The hinge of a folding drone arm turns on one removable pin. It runs through two fork ears, each 8 mm thick and 42 mm apart over their outer faces, and a 25.8 mm tongue between them, all with 8 mm reamed holes; the ears' ends have a radius of 8 mm. The arm swings 100 degrees by hand a few times a day, and in flight its thrust pulls up to 2.8 kN across the joint between one ear and the tongue. Depots must be able to take the pin out with hand tools; eight joints per aircraft make 800 pins a year, used in wet chemical mist.

One shear plane takes the whole pull. An 8 mm pin has 50 mm² there, so the stress is 2,800 / 50 = 56 MPa. Alloy steel 42CrMo4 carries that easily and wears slowly in the reamed eyes; nickel protects it from the mist.

The pin is turned from bar, head and all. The shank is 7.96 mm, which slides into the holes by hand with little shake. The head is 12 mm across and 2 mm high, so it stays within the 16 mm wide ear.

At the other end a 6 mm groove takes a standard E-clip, which pushes off sideways with a screwdriver. The groove starts 42.1 mm from the head, so the fork has 0.1 mm of play and isn't pinched. The clip only keeps the pin in place, since the load runs across the pin. Beyond it, 1.1 mm of full diameter backs the groove, with a 0.4 mm chamfer to lead the pin in.

The model, in FreeCAD:

```python
"""Pivot pin."""

import FreeCAD as App
import Part
from FreeCAD import Vector

FOLD_D = 42
PIVOT_D = 8
KNUCKLE_W = FOLD_D
PIN_PLAY = 0.04
PIN_TIP = 1.5
PIVOT_PIN = dict(d=PIVOT_D, grip=KNUCKLE_W + 0.1, head=12, height=2, groove=6, clip=0.7)  # groove for DIN 6799


def half_section(points):
    """The face of (radius, z) points that a round piece is revolved from."""
    return Part.Face(Part.makePolygon([Vector(r, 0, z) for r, z in points + points[:1]]))


def pin_profile(d, grip, head, height, groove, clip):
    """A headed pin along z, the head below z = 0."""
    r, end = (d - PIN_PLAY) / 2, grip + clip + 0.05
    return [(head / 2, -height), (head / 2, 0), (r, 0), (r, grip), (groove / 2, grip), (groove / 2, end), (r, end), (r, end + PIN_TIP - 0.4), (r - 0.4, end + PIN_TIP)]


def headed_pin(sizes):
    profile = pin_profile(**sizes)
    section = half_section([(0, profile[0][1]), *profile, (0, profile[-1][1])])
    return section.revolve(Vector(0, 0, 0), Vector(0, 0, 1), 360)


def make_pivot_pin():
    return headed_pin(PIVOT_PIN)


result = make_pivot_pin()
Part.show(result)
```
